Sensor housing on top of a robotic mower. Datum: the LiDAR's axis, at its upward mounting face.

- LiDAR: 50 mm square flange, four 2.9 mm screws from below at 20.5 each way; its 45 mm turret rises through the roof.
- Stereo camera: body 88 x 16 x 12, front 85.5 ahead; two screws 62 ahead, 30 to each side, seats 6 below datum.
- Camera window: 96 x 25 x 2, bonded into the front face 89 ahead, from 1 to 26 below. The middle of its lower edge has a notch 3 high, 26 wide at the edge and 20 at its top.
- Shell seat: slopes 15.4° down toward the nose, 18.8 below datum at the axis. Upright 3.5 mm screws 100 ahead, 34 to each side, and 20 behind, 50.5 to each side.
- Plastic cap on top: sloping 6° down forward, 14.2 above datum at the axis. Its guard's two screws are 29 to each side of the axis.
- Heat: 9 W. Branches, hosing, -10 to 40 °C.
- 80,000 a year.

Two sensors must keep their aim to each other while the head brushes branches and sheds 9 W. A die casting in A380 does all three: it is stiff, it conducts, and its bosses come out of one tool. Powder coating protects it outdoors.

The form is a low box in front for the camera and a sloping hood behind for the LiDAR, with roofs about 2.4 mm thick. The LiDAR goes in from below and the camera through the front opening. Both screw to bosses that hang from the roof, so the roof has no screw holes for them.

A 3 mm flange follows the sloping seat. The screws stand upright, so each gets a level pad 8.4 mm wide; on the bare slope a head would bear on one edge.

The front face has a rebate about 2 mm deep, in which the 2 mm window lies nearly flush. Fins on the front roof and the sides add cooling surface.

The model, in CadQuery:

```python
"""Head housing. The brief's datum lies at (0, -78, 227); the nose points to -y."""

import math
import cadquery as cq

SIDES = (1, -1)


def mirrored(half):
    """A closed outline from its +x half."""
    return [*half, *((-c[0], *c[1:]) for c in reversed(half))]


def pairs(places):
    return [(s * x, y) for x, y in places for s in SIDES]


def oblong(w, h, r=0, at=(0, 0)):
    return [(at[0] + a * w / 2, at[1] + b * h / 2, r) for a, b in ((1, -1), (1, 1), (-1, 1), (-1, -1))]


def polar(r, angle):
    return r * math.cos(math.radians(angle)), r * math.sin(math.radians(angle))


def circle_of(r, count, start=0):
    return [polar(r, start + k * 360 / count) for k in range(count)]


DRAFT = 1.0
CLEAR = 4.0
LEVEL = cq.Plane((0, -183, 179.3), (1, 0, 0), (0, *polar(1, 105.4)))  # the seat of the sensor head
HEAD_FLANGE = mirrored([(17, -178, 4), (23, -186, 4), (52, -186, 8), (52, -73, 6), (56, -66, 5), (56, -51, 5), (50, -44, 6), (50, -30, 10)])
HEAD_SCREWS = pairs([(34, -178), (50.5, -58)])
WALL = 3.0
LIDAR_Y = -78
LIDAR_Z = 227
DOME_R = 22
CAMERA_Z = 213
FACE_Y = -167
ROOF = cq.Plane((0, -148, 233.8), (1, 0, 0), (0, *polar(1, 96)))
LIDAR_SCREWS = [(x, y + LIDAR_Y) for x, y in circle_of(29, 4, 45)]
CAGE_SCREWS = pairs([(29, LIDAR_Y)])
CAMERA_SCREWS = pairs([(30, -140)])
WINDOW = mirrored([(10, 204, 1), (13, 201, 1), (48, 201, 4), (48, 226, 4)])


def outline(corners, inset=0.0, z=0.0):
    """A closed wire through corners (x, y, radius), moved inward by inset."""
    points = [cq.Vector(c[0], c[1], z) for c in corners]
    hand = math.copysign(1, sum(p.cross(q).z for p, q in zip(points, points[1:] + points[:1])))
    bends = []
    for k, p in enumerate(points):
        a, b = (p - points[k - 1]).normalized(), (points[(k + 1) % len(points)] - p).normalized()
        turn = math.atan2(a.cross(b).z, a.dot(b))
        p = p + cq.Vector(-a.y - b.y, a.x + b.x, 0) * (hand * inset / (1 + a.dot(b)))
        r = max(corners[k][2] - math.copysign(1, turn * hand) * inset, 0.3) if corners[k][2:] and corners[k][2] else 0
        leg = r * abs(math.tan(turn / 2))
        bends.append((p - a * leg, p + (b - a).normalized() * (r / math.cos(turn / 2) - r), p + b * leg) if r else (p,))
    edges = []
    for bend, after in zip(bends, bends[1:] + bends[:1]):
        if len(bend) > 1:
            edges.append(cq.Edge.makeThreePointArc(*bend))
        edges.append(cq.Edge.makeLine(bend[-1], after[0]))
    return cq.Wire.assembleEdges(edges)


def lean(height, draft=DRAFT):
    return abs(height) * math.tan(math.radians(draft))


def prism(corners, z0, z1, draft=DRAFT, inset=0.0, on="XY"):
    """An outline that has its size at z0 and narrows by the draft toward z1."""
    base = outline(corners, inset, z0)
    if draft:
        solid = cq.Solid.makeLoft([base, outline(corners, inset + lean(z1 - z0, draft), z1)], True)
    else:
        solid = cq.Solid.extrudeLinear(cq.Face.makeFromWires(base), cq.Vector(0, 0, z1 - z0))
    return solid.moved(cq.Plane.named(on).location)


def peg(d, z0, z1, draft=DRAFT, at=(0, 0)):
    """A round boss or core pin of diameter d at z0, narrowing toward z1."""
    profile = [(0, z0), (d / 2, z0), (d / 2 - lean(z1 - z0, draft), z1), (0, z1)]
    return cq.Workplane("XZ", origin=(*at, 0)).polyline(profile).close().revolve(360, (0, 0, 0), (0, 1, 0)).val()


def pegs(places, d, z0, z1, draft=DRAFT):
    return [peg(d, z0, z1, draft, at) for at in places]


def both(*solids):
    return [*solids, *(s.mirror("YZ") for s in solids)]


def group(*solids):
    return cq.Workplane().add(list(solids))


def below(plane, level=0.0):
    return cq.Workplane(plane).workplane(offset=level).rect(1000, 1000).extrude(-400).val()


def height(plane, y, level=0.0):
    """z of a sloping plane at y."""
    return plane.origin.z + (level - plane.zDir.y * (y - plane.origin.y)) / plane.zDir.z


def rib(a, b, t, z0, z1, draft=0.6):
    """A rib from a to b, t thick at z1 and thicker at its root z0."""
    length = math.dist(a, b)
    dx, dy = (a[1] - b[1]) / length * t / 2, (b[0] - a[0]) / length * t / 2
    return prism([(p[0] + dx * s, p[1] + dy * s) for p, s in ((a, 1), (a, -1), (b, -1), (b, 1))], z1, z0, -draft)


def head_vents():
    """Three blind grooves, shaped like louvres, on the left side of the head."""
    return [prism([(-141 + 1.5 * k, 206 + 5.6 * k), (-104 - k, 211 + 4.8 * k), (-104.7 - k, 214.4 + 4.8 * k), (-140 + 1.5 * k, 209.8 + 5.6 * k)], 47.6, 70, -DRAFT, on="YZ") for k in range(3)]


def head_opening():
    """Rebate and opening for the camera window."""
    # the notch in the rebate's top clears the window's gate mark
    rebate = [*WINDOW[:4], *mirrored([(4, 226), (3.4, 226.6)]), *WINDOW[4:]]
    return [prism(rebate, -FACE_Y - 2.2, -FACE_Y + 1, 0, on="XZ"),
            prism(oblong(92, 19, 3, (0, CAMERA_Z + 1.5)), -FACE_Y - 1, -FACE_Y - 14, 1, on="XZ")]


def head_chin():
    """The slope under the camera's face."""
    # shallow, so that about 2 mm of wall is left behind its foot
    return prism([(FACE_Y - 3, 204), (FACE_Y + 5, 185), (FACE_Y + 5, 170), (FACE_Y - 3, 170)], -60, 60, 0, on="YZ")


front, rear = oblong(102, 76, 5, (0, FACE_Y + 38)), oblong(88, 114, 9, (0, -93))
fins = [rib((x, FACE_Y + 2), (x, -148), 1.5, 227.5, 230.3, 3) for x in range(-44, 45, 4)]  # cooling fins
side_fins = both(*(rib((41, y), (49, y), 1.5, 227.5, 230.3, 3) for y in range(-144, -99, 5)),
                 *(rib((41, y), (45.2, y), 1.5, 200, height(ROOF, y) - 6, 0.8) for y in range(-88, -45, 4)))

housing = (
    cq.Workplane(obj=prism(front, 180, 228.5, 1.2, -0.6))
    .union(group(prism(rear, 180, 250, 1.5, -0.4).intersect(below(ROOF))))
    .union(group(*fins))
    .union(group(*side_fins))
    .cut(group(head_chin()))
    .union(group(prism(HEAD_FLANGE, 170, 235, 0).intersect(below(LEVEL, WALL))))
    .union(group(*(peg(8.4, height(LEVEL, y) - 2, height(LEVEL, y, WALL) + 1.1, 0, (x, y)) for x, y in HEAD_SCREWS)))
    .cut(group(
        below(LEVEL),
        prism(oblong(94, 66.4, 3, (0, -128.2)), 178, 226, 1.5),
        prism(rear, 178, 250, 1.5, 2.2).intersect(below(ROOF, -2.4)),
    ))
    # bosses for lidar, camera and cage
    .union(group(
        *(peg(7, LIDAR_Z, height(ROOF, y) - 1.2, -1.5, (x, y)) for x, y in LIDAR_SCREWS),
        *pegs(CAMERA_SCREWS, 7, CAMERA_Z + 8, height(ROOF, -140) - 1.2, -1.5),
        *pegs(CAGE_SCREWS, 10, height(ROOF, LIDAR_Y) - 1, 235, 1.5),
    ))
    .cut(group(
        *head_opening(),
        *both(*head_vents()),
        peg(2 * DOME_R + 2, 230, 250, 0, (0, LIDAR_Y)),
        *pegs(HEAD_SCREWS, CLEAR, 170, 225, 0),
        *pegs(LIDAR_SCREWS, 2.4, LIDAR_Z - 1, LIDAR_Z + 8, 0),
        *pegs(CAMERA_SCREWS, 2.4, CAMERA_Z + 7, CAMERA_Z + 16, 0),
        *pegs(CAGE_SCREWS, 3.4, 230, 245, 0),
        *pegs(CAGE_SCREWS, 7, 237.5, 245, -1.5),
    ))
)

result = housing
```
